The rod of a small air cylinder slides in two plain bearings, and this is the outer one. It sits in a straight 17.3 mm H7 bore, flush with the head's outer face, which is the datum.

The rod is 12.66 mm, ground stainless, and moves 15.9 mm at about 200 mm/s. Behind this bearing comes the rod's O-ring, which needs at least 3.2 mm of length; the inner bearing starts at 8.27 mm. Air caught in front of the O-ring must be able to get out.

A load across the tip puts 30 N on this bearing with the rod out. With the rod home it is 17 N, and two flats on the rod then reach 2.8 mm in from the outer face.

Nobody will oil it: plan for a million strokes at -29 to 66 °C. Yearly need: 4,000.

With no oiling in service, the bearing has to bring its own oil. Sintered bronze holds it in its pores, and 4,000 a year justify a pressing die. The bore is finished with a sharp tool, which keeps the pores open.

A length of 4.8 mm leaves 3.47 mm for the O-ring. The full bore is 4.2 mm long between its chamfers, so 30 N gives 30 / (12.7 × 4.2) = 0.6 MPa. With the rod home, the flats leave 1.7 mm bearing all round: 17 / (12.7 × 1.7) = 0.8 MPa. Such bronze carries about 14.

The outside is 17.35 mm, a press fit that needs no other fixing. Pressing closes the bore by a few hundredths, so it is made 12.74 mm to stay free on the rod.

Three grooves, 0.6 mm deep, run along the outside and let the caught air out. Ribs in the die form them at no extra step. Each chamfer ends in a 0.15 mm land, so the punches have no feather edge.

The part in CadQuery (millimetres):

```python
"""Front bushing."""

import cadquery as cq

INCH = 25.4
GUIDE_D = 17.3                  # one straight bore for both bushings and the rod seal
BUSH_BORE = INCH / 2 + 0.04     # as bored; pressing the bushing in closes it by 0.02 to 0.04
BUSH_D = GUIDE_D + 0.05         # press fit
BUSH_L = 4.8
BUSH_CHAMFER, BUSH_LAND = 0.3, 0.15  # each chamfer ends in a land, so that the punches have no feather edge
VENTS, VENT_D, VENT_DEPTH = 3, 1.6, 0.6  # along the front bushing: no air is trapped before the seal
VENT_CIRCLE = BUSH_D + VENT_D - 2 * VENT_DEPTH


def make_rear_bushing():
    body = (
        cq.Workplane("XY")
        .circle(BUSH_D / 2 - BUSH_LAND)
        .circle(BUSH_BORE / 2 + BUSH_LAND)
        .extrude(BUSH_L)
        .edges("%CIRCLE")
        .chamfer(BUSH_CHAMFER)
    )
    ring = (
        cq.Workplane("XY")
        .workplane(offset=BUSH_CHAMFER)
        .circle(BUSH_D / 2)
        .circle(BUSH_BORE / 2)
        .extrude(BUSH_L - 2 * BUSH_CHAMFER)
    )
    return body.union(ring)


vents = (
    cq.Workplane("XY")
    .polarArray(VENT_CIRCLE / 2, 0, 360, VENTS)
    .circle(VENT_D / 2)
    .extrude(BUSH_L)
)

result = make_rear_bushing().cut(vents)
```
